An upright holder for one round optic in a laser scanner; each scanner has two, and 320 are needed a year.

- Datum: the scanner's base plate and the beam's axis, 42 mm above it.
- Optic: 38.1 mm in diameter, 3 or 4 mm thick, bedded in silicone.
- Beam: 12 mm wide. One optic stands square to it, the other at 45°.
- Screws: two M4 x 16 come up through the base, 19 mm to each side of the axis, and enter by about 8 mm.
- A circuit board lies 75 mm above the base.
- Vibration from driving; clean, dry air.

The 45° place sets the opening. I bore 34 mm through a 10 mm block, behind a recess 3 mm deep. Seen at 45°, the remaining 7 mm bore still passes 34 x 0.71 - 7 x 0.71 = 19 mm, enough for a 12 mm beam. The same mount therefore serves both optics.

The recess is 38.5 mm wide. That leaves 0.2 mm all round for silicone and a ledge of 2.25 mm to seat the glass squarely.

The block is flat bar of 6061, 52 mm wide and 68 mm high, with 6.75 mm of rim beside and above the recess. It is faced, bored and recessed on the mill, so the ledge comes out parallel to the face. Two M4 threads, 10 mm deep, go into the foot well below the recess.

The model, in CadQuery:

```python
"""Optic mount."""

import cadquery as cq

PITCH = {3: 0.5, 4: 0.7, 5: 0.8, 6: 1, 8: 1.25, 10: 1.5, 12: 1.75, 16: 2, 20: 1.5, 22: 1.5, 40: 1.5, 60: 2}
SIDES = (-1, 1)
BEAM_H = 42
OPTIC_T = 3
OPTIC_MOUNT = (10, 52, 68)
OPTIC_FEET = 19
OPTIC_BORE = 38.5
OPTIC_CLEAR = 34
FOOT_THREAD = 10


def tap(body, plane, points, d, depth):
    """Blind tapped holes; the core runs three pitches deeper."""
    return (
        body.copyWorkplane(cq.Workplane(plane))
        .pushPoints(points)
        .circle(d / 2)
        .cutBlind(depth)
        .pushPoints(points)
        .circle((d - PITCH[d]) / 2)
        .cutBlind(depth + 3 * PITCH[d])
    )


mount = (
    cq.Workplane("XY")
    .box(*OPTIC_MOUNT, centered=(True, True, False))
    .copyWorkplane(cq.Workplane("YZ", origin=(OPTIC_MOUNT[0] / 2, 0, BEAM_H)))
    .cboreHole(OPTIC_CLEAR, OPTIC_BORE, OPTIC_T)
)
mount = tap(mount, "XY", [(0, s * OPTIC_FEET) for s in SIDES], 4, FOOT_THREAD)

result = mount
```
